A finger drive in a prosthetic hand turns a corner between its motor and a second shaft. Two equal gears do this, and both are this part, so 4,000 are needed a year.

Datum: the point where the two axes cross, at right angles.

- Ratio 1:1.
- Both shafts are 2 mm in diameter, with a flat 0.7 mm from the axis. Each ends 3.0 mm from the datum and has a shoulder 5.8 mm from it, against which the gear's back rests. The motor's shaft stays 2 mm in diameter, and its shoulder is only the step where the flat ends.
- The gear on the motor must pass through an 8.6 mm hole when the motor is fitted.
- Torque up to 0.16 N·m in short pulses, at about 470 rpm, in both directions.
- Runs in grease, in a closed housing.

The 8.6 mm hole limits the gear. With module 0.5, fifteen teeth measure 8.2 mm over their tips; sixteen would measure 8.7 mm and not go through.

The teeth are 1.7 mm wide. At their middle the radius is 3.15 mm, so 0.16 N·m makes 51 N, and the root stress is about 51 / (1.7 × 0.42 × 0.33) = 216 MPa. Hardened 420 stainless steel carries that.

Cutting 4,000 tiny bevel gears a year means generating 60,000 teeth. Metal injection moulding forms teeth and blank together, and the number pays for the tool. The bore is then broached and the gear hardened.

The bore has 0.03 mm of play at the radius and the flat. The flat drives, and retaining compound fills the gap. About 1.2 mm of metal is left round the bore at the small end. The back is flat, 5.8 mm from the crossing point, so the shaft's shoulder sets the mesh.

CAD program (FreeCAD, mm):

```python
"""Mitre gear."""

import math
import FreeCAD as App
import Part
from FreeCAD import Vector

RUNNING = 0.03  # the bore's play on the shaft, at the radius and at the flat
MITRE_MODULE, MITRE_TEETH, MITRE_FACE, MITRE_BACK, MITRE_FRONT = 0.5, 15, 1.7, 5.8, 2.9  # from the cone's apex
SHAFT_D = 2
SHAFT_FLAT = 0.7


def spun(points):
    """Revolves an outline of (radius, distance along the axis)."""
    corners = [Vector(r, 0, h) for r, h in points]
    face = Part.Face(Part.makePolygon(corners + corners[:1]))
    return face.revolve(Vector(0, 0, 0), Vector(0, 0, 1), 360)


def half_tooth(pitch_r, module, backlash, r):
    """Half the angle that an involute tooth of 20 degrees covers at radius r."""
    involute = lambda angle: math.tan(angle) - angle
    base = pitch_r * math.cos(math.radians(20))
    return math.degrees((math.pi * module / 2 - backlash) / 2 / pitch_r + involute(math.radians(20)) - involute(math.acos(min(base / r, 1))))


def flatted_bore(d, flat, z0, z1):
    """For a shaft of that diameter and flat: the flat drives, and retaining compound fills the play."""
    r, flat = d / 2 + RUNNING, flat + RUNNING
    y = math.sqrt(r * r - flat * flat)
    a, b = Vector(flat, y, z0), Vector(flat, -y, z0)
    wire = Part.Wire([Part.Arc(a, Vector(-r, 0, z0), b).toShape(), Part.makeLine(b, a)])
    return Part.Face(wire).extrude(Vector(0, 0, z1 - z0))


MITRE_CONE = MITRE_MODULE * MITRE_TEETH / math.sqrt(2)


def on_cone(distance, height):
    """Radius and depth of a point so far from the mitre's apex along the pitch cone, and so high over it."""
    return (distance + height) / math.sqrt(2), (distance - height) / math.sqrt(2)


tip, root, toe = MITRE_MODULE, -1.25 * MITRE_MODULE, MITRE_CONE - MITRE_FACE


def gap(depth):
    def point(height, way):
        r, z = on_cone(MITRE_CONE, height)
        angle = math.radians(way * (180 / MITRE_TEETH - math.sqrt(2) * half_tooth(MITRE_CONE, MITRE_MODULE, 0.07, MITRE_CONE + height)))
        return Vector(r * depth / z * math.cos(angle), r * depth / z * math.sin(angle), depth)

    heights = (root, -0.3, 0.1, tip + 0.1)
    a = [point(height, 1) for height in heights]
    b = [point(height, -1) for height in heights]
    return Part.Wire([
        Part.makeLine(a[0], a[1]),
        Part.Arc(a[1], a[2], a[3]).toShape(),
        Part.makeLine(a[3], b[3]),
        Part.Arc(b[3], b[2], b[1]).toShape(),
        Part.makeLine(b[1], b[0]),
        Part.makeLine(b[0], a[0]),
    ])


heel, inner = on_cone(MITRE_CONE, root - 0.4), on_cone(toe, toe - MITRE_FRONT * math.sqrt(2))
part = spun([(0, MITRE_FRONT), inner, on_cone(toe, tip * toe / MITRE_CONE), on_cone(MITRE_CONE, tip), heel, (heel[0] - 0.05, MITRE_BACK), (0, MITRE_BACK)])
space = Part.makeLoft([gap(1.5), gap(5)], True, True)
for k in range(MITRE_TEETH):
    part = part.cut(space.rotated(Vector(0, 0, 0), Vector(0, 0, 1), (k + 0.5) * 360 / MITRE_TEETH))
part = part.cut(flatted_bore(SHAFT_D, SHAFT_FLAT, 0, MITRE_BACK))

result = part.removeSplitter()
Part.show(result)
```
